- Outer link of a toy's drawing arm, from elbow to pen. Datum: elbow axis and the bar's mid-plane; mm, up positive.
- Elbow: the upper arm lies on top, with a flat face at 4.1. From a 10.2 bore in it, 5.4 deep, a 5.3 journal hangs down to -0.1. A screw with a 6.6 head and a spring, 3 high and 6.4 across, pulls up from below with over 2 N. A 9.4 × 1.1 cap hides them.
- Pen axis: 115 away. A sleeve is bonded in here, 12.5 thick at its foot at -2.8 and 12.8 at 11.3. Its foot has a slot, 2.6 wide and 2.3 high, opposite the clamp screw.
- The other forearm turns on that sleeve, from 11.5 up.
- Clamp: M4 thumb screw at +5.2, pointing at the pen axis, 35° off the bar's line, with a standard nut (7 across flats, 3.2 thick).
- Pens up to 10 thick and 10 g.
- No machining after moulding. 50,000 a year.

The pen is light, so I design for little weight and little sag. The bar is ABS, 11 × 7 mm, with five pockets underneath. A 10 g pen carried by this link alone bends it about 0.1 mm over 115 mm.

At the elbow a 12.6 mm thrust ring meets the upper arm's face, and the spring keeps it flat. A bush, 8 mm thick, stands 5 mm up into the upper arm's bore. The journal gets a long bearing that way without making the joint taller. It has 0.12 mm of play.

The pen ring is 21 mm across and reaches from -4 to 11.3 mm, which gives the sleeve 14 mm of seat and leaves 0.2 mm to the other forearm. The sleeve stands on a ledge that sets its height, and a tooth turns its hole to the screw.

No machining means no tapped thread. A square pad beside the ring has a slot, open at the top, into which the nut drops. The link lies askew in its tool, so one straight slide forms the screw's hole.

CAD program (CadQuery, mm):

```python
"""Left forearm."""

import math
import cadquery as cq

WALL = 2
DRAFT, FIT_DRAFT = 0.8, 0.55  # of walls, and of bores and journals
FLANGE_D = 6.6  # head of the washer-head screws
FORE_L = 115
BAR_W, BAR_H, BAR_R = 11, 7, 2
CHANNEL_W, RIB_T, RIB_PITCH = 6, 1.2, 20  # the bars are hollow underneath
ELBOW_D, ELBOW_H, ELBOW_BLEND, LAYER = 17.5, 7.4, 2.5, 7.8
JOURNAL_D, CAP_D, CAP_T = 5.3, 9.4, 1.1
THRUST_D = 12.6
BUSH_D = 8
BUSH_H = 5
ELBOW_WEB = 1.2
HOLDER_D, LOWER_RING, UPPER_RING = 21, (-4, 11.3), (-4.1, 3.9)  # the rings' ends, from their bars' middles
PEN_BORE = 10.4
SLEEVE_D = 12.9
SLEEVE_FOOT_D, LEDGE_H, TOOTH_W, TOOTH_H = 12.5, 1.2, 2.4, 2  # the sleeve stands on a ledge in the lower ring, and a tooth clocks it
CLAMP_ANGLE, CLAMP_Z, CLAMP_W, CLAMP_OUT = 35, 5.2, 10.5, 13.6
NUT_AF, NUT_T, NUT_AT = 7, 3.2, 8  # ISO 4032 M4
THUMB_HOLE = 4.6
RUN = 0.12  # play of the moulded journals, which are greased


def sin(a):
    return math.sin(math.radians(a))


def cos(a):
    return math.cos(math.radians(a))


def tan(a):
    return math.tan(math.radians(a))


def polar(r, a, start=(0, 0)):
    return (start[0] + r * cos(a), start[1] + r * sin(a))


def drum(z0, z1, d):
    """A straight round from z0 to z1."""
    return cq.Workplane("XY", origin=(0, 0, min(z0, z1))).circle(d / 2).extrude(abs(z1 - z0))


def frustum(z0, z1, d0, d1):
    (z0, d0), (z1, d1) = sorted([(z0, d0), (z1, d1)])
    return cq.Workplane(obj=cq.Solid.makeCone(d0 / 2, d1 / 2, z1 - z0, cq.Vector(0, 0, z0)))


def post(root, tip, d):
    """A drafted boss or core pin, d across at its tip."""
    return frustum(root, tip, d + 2 * abs(tip - root) * tan(DRAFT), d)


def fit(wide, narrow, d):
    """A bore or journal with the least draft, d across at its wide end."""
    return frustum(wide, narrow, d, d - 2 * abs(wide - narrow) * tan(FIT_DRAFT))


def rib(at, size, root, tip, turn=0):
    """A drafted block, of that size at its root."""
    plane = cq.Plane((*at, root), (cos(turn), sin(turn), 0), (0, 0, tip - root))
    return cq.Workplane(plane).rect(*size).extrude(abs(tip - root), taper=DRAFT)


def puck(x, z0, z1, d, lower, upper):
    """A round boss at x, drafted away from z = 0, with its lower and upper edges rounded."""
    flank = [(d / 2 - abs(z) * tan(DRAFT), z) for z in sorted({z0, 0, z1})]
    outline = (
        cq.Sketch()
        .polygon([(0, z0), *flank, (0, z1), (0, z0)])
        .vertices(cq.selectors.NearestToPointSelector((*flank[0], 0)))
        .fillet(lower)
        .reset()
        .vertices(cq.selectors.NearestToPointSelector((*flank[-1], 0)))
        .fillet(upper)
        .reset()
    )
    return cq.Workplane("XZ", origin=(x, 0, 0)).placeSketch(outline).revolve(360, (0, 0, 0), (0, 1, 0))


def bar(x0, x1):
    """A length of bar."""
    outline = cq.Sketch().rect(BAR_W, BAR_H).vertices().fillet(BAR_R).reset()
    return cq.Workplane("YZ", origin=(x0, 0, 0)).placeSketch(outline).extrude(x1 - x0)


def channel(x0, x1):
    """Pockets in a bar's underside, with cross ribs between them."""
    count = max(round((x1 - x0) / RIB_PITCH), 1)
    pitch = (x1 - x0 + RIB_T) / count
    pockets = (
        cq.Sketch()
        .rarray(pitch, 1, count, 1)
        .rect(pitch - RIB_T, CHANNEL_W)
        .reset()
        .vertices()
        .fillet(1)
        .reset()
    )
    return (
        cq.Workplane("XY", origin=((x0 + x1) / 2, 0, -BAR_H / 2))
        .placeSketch(pockets)
        .extrude(BAR_H - WALL, taper=DRAFT)
    )


def journal_d(z):
    """The elbow's journal, so far above the thrust ring."""
    return JOURNAL_D - 2 * (ELBOW_H - WALL - z) * tan(FIT_DRAFT)


def elbow_bottom(arm):
    """The lower boss of an elbow, with thrust ring and bush, and the room for spring, screw and cap."""
    top = LAYER - ELBOW_H / 2
    around_joint = cq.selectors.BoxSelector(
        (ELBOW_D / 4, -BAR_W, -BAR_H), (ELBOW_D / 2 + 1, BAR_W, BAR_H), boundingbox=True
    )
    return (
        arm.union(puck(0, -ELBOW_H / 2, ELBOW_H / 2, ELBOW_D, 3.4, 2.2))
        # where the bar meets the boss, without the boss's seam at y = 0
        .edges(around_joint)
        .filter(lambda e: abs(e.startPoint().y) + abs(e.endPoint().y) > 0.01)
        .fillet(ELBOW_BLEND)
        .union(drum(ELBOW_H / 2, top, THRUST_D))
        .union(post(top, top + BUSH_H, BUSH_D))
        .cut(fit(top + BUSH_H, top - ELBOW_WEB, journal_d(BUSH_H) + RUN))
        .cut(frustum(top + BUSH_H - 0.3, top + BUSH_H, journal_d(BUSH_H - 0.3) + RUN, journal_d(BUSH_H) + RUN + 0.6))
        .cut(post(-ELBOW_H / 2, top - ELBOW_WEB, FLANGE_D + 0.8))
        .cut(drum(-ELBOW_H / 2, CAP_T - ELBOW_H / 2, CAP_D + 0.1))
    )


SLEEVE_ENDS = (LOWER_RING[0] + LEDGE_H, 2 * LAYER + UPPER_RING[1] - 0.1)


def sleeve_seat_d(z):
    return SLEEVE_FOOT_D + 2 * (z - SLEEVE_ENDS[0]) * tan(FIT_DRAFT)


CLAMP = cq.Location(cq.Vector(FORE_L, 0, CLAMP_Z), cq.Vector(0, 0, 1), CLAMP_ANGLE)

top = LOWER_RING[1] - CLAMP_Z
pad = (
    rib((CLAMP_OUT / 2 + 4, 0), (CLAMP_OUT - 8, CLAMP_W), -CLAMP_Z, top)
    .faces(">X")
    .edges("not |Y")
    .fillet(1.2)
)
# the nut drops in from above
pocket = rib(
    (NUT_AT + NUT_T / 2 - 0.1, 0), (NUT_T + 0.4, NUT_AF + 0.4), top, -NUT_AF / 2 / cos(30)
).union(post(CLAMP_OUT, 0, THUMB_HOLE - 0.2).rotate((0, 0, 0), (0, 1, 0), 90))

forearm = elbow_bottom(bar(ELBOW_D / 4, FORE_L - SLEEVE_D / 2 - 1))
forearm = (
    forearm.union(puck(FORE_L, *LOWER_RING, HOLDER_D, 2.8, 0.3))
    .cut(fit(LOWER_RING[1], SLEEVE_ENDS[0], sleeve_seat_d(LOWER_RING[1]) + 0.1).translate((FORE_L, 0, 0)))
    .union(
        rib(
            polar(-SLEEVE_D / 2, CLAMP_ANGLE, (FORE_L, 0)),
            (3, TOOTH_W),
            SLEEVE_ENDS[0],
            SLEEVE_ENDS[0] + TOOTH_H,
            turn=CLAMP_ANGLE,
        )
    )
    .cut(post(LOWER_RING[0], SLEEVE_ENDS[0] + TOOTH_H, PEN_BORE + 0.2).translate((FORE_L, 0, 0)))
    .union(cq.Workplane(obj=pad.val().moved(CLAMP)))
    .cut(cq.Workplane(obj=pocket.val().moved(CLAMP)))
    .cut(channel(ELBOW_D / 2 - 1, FORE_L - HOLDER_D / 2 + 1))
)

result = forearm
```
